A splash hood over a roller brush is held at each end by a support on the brush's beam. This part is the back of that support: it bolts to the beam and ties two side plates together.

- Beam: flat back face, 66 mm high, leaning so that its depth points 20° below the horizontal. Datum: middle of its height.
- Threads in the beam: four M5, at 8.5 mm to each side, 2 mm below and 20 mm above the datum. The screws have 10 mm washers.
- Side plates: inner faces 29 mm apart. Their rear edges stand 5 mm behind the beam's face, from 10 mm below the datum to 70 mm above it. Their top edges then run forward for about 95 mm, rising 11° to 12° from the horizontal. From there the plates reach about 100 mm further under the hood, whose end is screwed to the outer one. They rest on the beam's top, up to 22 mm from its back face.
- Load: 12 N from half the hood, 60 N in knocks, 170 mm ahead of the beam's face.
- Spray and sun. 1,200 needed yearly.

Two upright plates carry the hood's weight well but would fold sideways, so the spine has to join them along their back and the rising part of their top. Ahead of that, the hood's end steadies the outer plate, and the inner one stands free. One strip of 3 mm 5052 does it with a single bend.

The strip is 29 mm wide and fits between the plates. It lies flat on the beam's face, climbs to a knee 66 mm above the datum and runs on for 94 mm, rising 12.5° from the horizontal. Its outer face stays about 2 to 4 mm inside the plates' edges, which leaves a ledge for the weld.

Four 5.5 mm holes match the beam's threads; the washers fit between the plates with 1 mm to spare on each side. A 2 mm weld bead would reach 1 mm under their rims, so the bead is left out for 12 mm beside each screw. A slot of 72 x 10 mm lightens the upper run. The strip is laser cut, bent and tumbled, then welded and powder coated with its plates.

CAD program (FreeCAD, mm):

```python
"""Support spine. x runs from the beam's back face along its depth, 20 degrees below the horizontal; z = 0 is the middle of its height."""

import math
import FreeCAD as App
import Part
from FreeCAD import Vector

X, Y = Vector(1, 0, 0), Vector(0, 1, 0)
SIDES = (1, -1)
CLEAR = {3: 3.4, 4: 4.5, 5: 5.5, 6: 6.6, 8: 9}
STOUT = 3
LEAN = 20
SUPPORT_W = 29
SUPPORT_SCREWS = [(s * 8.5, t) for s in SIDES for t in (-2, 20)]


def along(point, length, degrees):
    angle = math.radians(degrees)
    return point + Vector(math.cos(angle), 0, math.sin(angle)) * length


def bent(thickness, foot, knee, length, slope):
    """Section of a bent sheet about its middle line; the inside radius is one thickness."""
    end = along(knee, length, slope)
    setback = 1.5 * thickness * math.tan(math.radians(90 - slope) / 2)
    centre = knee + Vector(1.5 * thickness, 0, -setback)
    across = slope + 90
    middle = (180 + across) / 2
    outer = [along(centre, 2 * thickness, a) for a in (180, middle, across)]
    inner = [along(centre, thickness, a) for a in (across, middle, 180)]
    outer_foot, inner_foot = along(foot, thickness / 2, 180), along(foot, -thickness / 2, 180)
    outer_end, inner_end = along(end, thickness / 2, across), along(end, -thickness / 2, across)
    edges = [
        Part.LineSegment(outer_foot, outer[0]),
        Part.Arc(*outer),
        Part.LineSegment(outer[2], outer_end),
        Part.LineSegment(outer_end, inner_end),
        Part.LineSegment(inner_end, inner[0]),
        Part.Arc(*inner),
        Part.LineSegment(inner[2], inner_foot),
        Part.LineSegment(inner_foot, outer_foot),
    ]
    return Part.Face(Part.Wire([e.toShape() for e in edges]))


def holes(diameter, axis, *centres, length=16):
    return [Part.makeCylinder(diameter / 2, length, Vector(*c) - axis * (length / 2), axis) for c in centres]


knee, slope, length = Vector(-STOUT / 2, 0, 66), LEAN + 12.5, 94
section = bent(STOUT, Vector(knee.x, 0, -10), knee, length, slope)
spine = section.translated(Y * (-SUPPORT_W / 2)).extrude(Y * SUPPORT_W)
spine = spine.cut(holes(CLEAR[5], X, *[(0, y, t) for y, t in SUPPORT_SCREWS]))

window = Part.makeBox(72, 10, 2 * STOUT, Vector(-36, -5, -STOUT))
window = window.makeFillet(3, [e for e in window.Edges if abs(e.Length - 2 * STOUT) < 1e-6])
place = App.Placement(along(knee, length / 2 + 3, slope), App.Rotation(Y, -slope))
spine = spine.cut(window.transformed(place.toMatrix()))

result = spine
Part.show(result)
```
